On the right leg of a walking exoskeleton, this piece joins the thigh's rod to the output drum of the knee drive. From the knee axis, x runs down the leg, y forward and z outward. The drum is 94 mm across from z = -39 to -3. Its ear reaches up to x = -76 and is 49 mm wide, with its mounting face at z = -23; from x = -58.5 upward a notch 23.4 mm wide leaves only a web below z = -31. Four M6 countersunk screws come through the ear from inboard at (-53, ±16.5) and (-68, ±16.5). The rod, 22 mm across, lies at y = 0, z = -18 and ends at x = -62. A scuff strip takes two M3 screws in front, at about (-57, 34) and (-48.5, 37), z = -11. The knee gives 110 N·m at peak, in both directions, and the shank folds 112° to the rear. With it turns the drive's cover, 116 mm across, whose rim lies at z = -3. In single stance the ear also brings a side moment of 128 N·m, about y. Fifty are needed a year.

Peak torque passes from four screws to one rod within 50 mm, so I mill the yoke from a 32 mm thick block of 7075. The screws lie 18.1 mm from their common centre and share 110 / (4 × 0.0181) = 1.5 kN each. Their M6 threads are 11 mm deep. The side moment pries at the ear, which then bears on its upper end at x = -76: the lower two screws pull 128 × 0.023 / (2 × (0.023² + 0.008²)) = 2.5 kN each, well under the 10 kN or so to which an M6 is tightened.

The rod enters at its full 22 mm, 30 mm deep. Turned down to a smaller spigot it would lose strength just where the bending is highest. Peak torque and side moment together bend it with √(110² + 128²) = 169 N·m, or 163 MPa, about a third of the yield strength of its 7075-T6. It is bonded, and a 5 mm pin 40 mm long crosses it from behind, with 9 mm of seat on each side.

The ear sinks into a pocket with 0.2 mm of play that straddles the rod's socket, so rod and screws overlap in length. A hollow 95 mm across clears the drum.

In front, a horn slopes out at 22° to carry the scuff strip over the seam. Behind there is none, because the shank folds to that side.

CAD program (FreeCAD, mm):

```python
"""Right knee yoke."""

import math
import FreeCAD as App
import Part
from FreeCAD import Vector

THIGH_Z = -18
PITCH = {2.5: 0.45, 3: 0.5, 4: 0.7, 5: 0.8, 6: 1, 8: 1.25, 18: 1.5}
DRUM_D, DRUM_IN, DRUM_OUT = 94, -39, -3
EAR_OUT, EAR_END, EAR_HALF, EAR_THREAD, EAR_ROOT = -23, -76, 24.5, 11, 4  # the ear carries the side moment of single stance, with 190 MPa in its notches at 128 N m; its depth and its root's fillet lie in the link
EAR_FORK, EAR_FORK_HALF, EAR_WEB, EAR_PLAY = -58.5, 11.7, -31, 0.2  # it straddles the socket of the thigh rod
EAR_SCREWS = [(x, k * y) for x, y in ((-53, 16.5), (-68, 16.5)) for k in (-1, 1)]  # countersunk, so that the ear can't slip when the torque reverses
THIGH_ROD_D = 22
YOKE_END, YOKE_IN, YOKE_OUT, YOKE_FRONT, YOKE_HORN = -92, -36, -4, 19.5, (-42, 39.5)
YOKE_PIN_X, YOKE_PIN_L = -76, 40  # the rod's pin goes in from behind, and has 9 of seat in each wall
YOKE_BACK = [(YOKE_END, -23, 4), (-54, -23, 12), (-42, -20.3)]  # no horn behind the knee: fully bent, it leaves room for a finger of 25 (ISO 13854)
YOKE_SOCKET = 30  # the rod goes in at its full size, with no step: 45 MPa at rated torque, 106 at peak
YOKE_SLOPE = math.degrees(math.atan2(YOKE_HORN[1] - YOKE_FRONT, YOKE_HORN[0] - YOKE_END))
STRIP_W = 14
STRIP_LAP = 22
STRIP_HOLES = (6, 15)
X, Y, Z = Vector(1, 0, 0), Vector(0, 1, 0), Vector(0, 0, 1)


def drill(shape, spots, way, d, depth):
    for p in spots:
        shape = shape.cut(Part.makeCylinder(d / 2, depth, Vector(*p), way))
    return shape


def tap(shape, spots, way, d, depth):
    """A blind thread, with the tap drill's run-out under it."""
    shape = drill(shape, spots, way, d, depth)
    return drill(shape, spots, way, round(d - PITCH[d] + 0.01, 1), depth + 3 * PITCH[d])


def outline(points, z):
    """A face at z with corners (x, y) or (x, y, radius), with an arc at each corner that has a radius."""
    at, ends, arcs = [Vector(p[0], p[1], z) for p in points], [], []
    for k, p in enumerate(points):
        if len(p) < 3:
            ends.append((at[k], at[k]))
            arcs.append([])
            continue
        back = (at[k - 1] - at[k]).normalize()
        on = (at[(k + 1) % len(at)] - at[k]).normalize()
        half = back.getAngle(on) / 2
        reach = p[2] / math.tan(half)
        start, end = at[k] + back * reach, at[k] + on * reach
        middle = at[k] + (back + on).normalize() * (p[2] / math.sin(half) - p[2])
        ends.append((start, end))
        arcs.append([Part.Arc(start, middle, end).toShape()])
    edges = []
    for k in range(len(at)):
        edges.append(Part.LineSegment(ends[k - 1][1], ends[k][0]).toShape())
        edges.extend(arcs[k])
    return Part.Face(Part.Wire(edges))


def ear_fork(z):
    """The ear where it has its full depth, outside the drum."""
    return outline([
        (-30, 27), (EAR_END, EAR_HALF, 5),
        (EAR_END, EAR_FORK_HALF, 5), (EAR_FORK, EAR_FORK_HALF, 5),
        (EAR_FORK, -EAR_FORK_HALF, 5), (EAR_END, -EAR_FORK_HALF, 5),
        (EAR_END, -EAR_HALF, 5), (-30, -27),
    ], z)


def ear_seat(shape):
    """The hollow nose, the pockets and the threads by which a link takes a drum."""
    shape = drill(shape, [(0, 0, DRUM_IN)], Z, DRUM_D + 1, DRUM_OUT - DRUM_IN)
    shape = drill(shape, [(0, 0, DRUM_IN)], Z, DRUM_D + 2 * EAR_ROOT, EAR_OUT + 0.6 * EAR_ROOT - DRUM_IN)
    pocket = ear_fork(DRUM_IN).makeOffset2D(EAR_PLAY)
    shape = shape.cut(pocket.extrude(Z * (EAR_OUT - DRUM_IN)))
    return tap(shape, [(*p, EAR_OUT) for p in EAR_SCREWS], Z, 6, EAR_THREAD)


STRIP_PLACE = App.Placement(Vector(*YOKE_HORN, YOKE_OUT - STRIP_W / 2), App.Rotation(Z, YOKE_SLOPE))


def make_right_knee_yoke():
    x, y = YOKE_HORN
    face = outline([*YOKE_BACK, (x + 6, y - 13), (x, y), (YOKE_END, YOKE_FRONT, 4)], YOKE_IN)
    yoke = face.extrude(Z * (YOKE_OUT - YOKE_IN))
    yoke = yoke.cut(Part.makeBox(EAR_PLAY - EAR_END, 2 * y, EAR_WEB + EAR_PLAY - YOKE_IN, Vector(EAR_END - EAR_PLAY, -y, YOKE_IN)))
    yoke = ear_seat(yoke)
    yoke = drill(yoke, [(YOKE_END, 0, THIGH_Z)], X, THIGH_ROD_D, YOKE_SOCKET + 0.5)
    yoke = drill(yoke, [(YOKE_PIN_X, YOKE_BACK[0][1], THIGH_Z)], Y, 5, YOKE_PIN_L + 3.5)
    spots = [STRIP_PLACE.multVec(Vector(s - STRIP_LAP, 0, 0)) for s in STRIP_HOLES]
    yoke = tap(yoke, spots, STRIP_PLACE.Rotation.multVec(Vector(0, -1, 0)), 3, 6.5)
    return yoke.removeSplitter()


result = make_right_knee_yoke()
Part.show(result)
```
